- Keeps hose water (IP65) out of the joint between the two halves of an outdoor car charger's housing.
- Groove in the rear half: 4 mm wide at its mouth, 3.8 mm at its floor, 5.5 mm deep. Its outer wall follows a rounded square 221 mm across, with sides bowed to 418 mm radius and corners of 48 mm.
- Tongue on the front half: 2 mm wide, along the middle of the groove, reaching 2.5 mm into it.
- Ten screws close the joint. Between them the front half bows away by an estimated 0.3 mm.
- It stays squeezed for years, from -20 °C up to about 70 °C inside the box, and is uncovered for service.
- 20,000 a year.

The tongue leaves 5.5 - 2.5 = 3 mm of height. A seal 4 mm high is squeezed there by a quarter. Where the joint opens to 3.3 mm, 0.7 / 4 = about 17% remains, still to be tested with a hose.

The section is 3 mm wide, which leaves 0.4 mm free on each side at the groove's floor. Rubber changes shape but hardly shrinks: the section has 12 mm², and the groove under the tongue holds about 11.6 mm². The rest can rise into the 1 mm gaps beside the tongue.

Silicone stays soft at -20 °C and bears 70 °C. The seal is pressed as a closed ring in the groove's own shape, so it has no butt joint to leak and lies in the corners without being stretched. The mould parts half way up, which keeps the flash off both sealing faces.

CAD program (OpenSCAD, mm):

```openscad
// Rim seal.

$fn = 720;

SIZE = 225;
SIDE_R = 420;
CORNER_R = 50;
RIM = 2;
GROOVE_W = 4;
SEAL_W = 3;
SEAL_H = 4;

// The rounded square with bowed sides.
module outline(inset) {
    centre = SIDE_R - SIZE / 2;
    offset(r = CORNER_R - inset)
        intersection_for(a = [0, 90, 180, 270])
            rotate(a)
                translate([-centre, 0])
                    circle(r = SIDE_R - CORNER_R);
}

inset = RIM + (GROOVE_W - SEAL_W) / 2;

linear_extrude(height = SEAL_H)
    difference() {
        outline(inset);
        outline(inset + SEAL_W);
    }
```
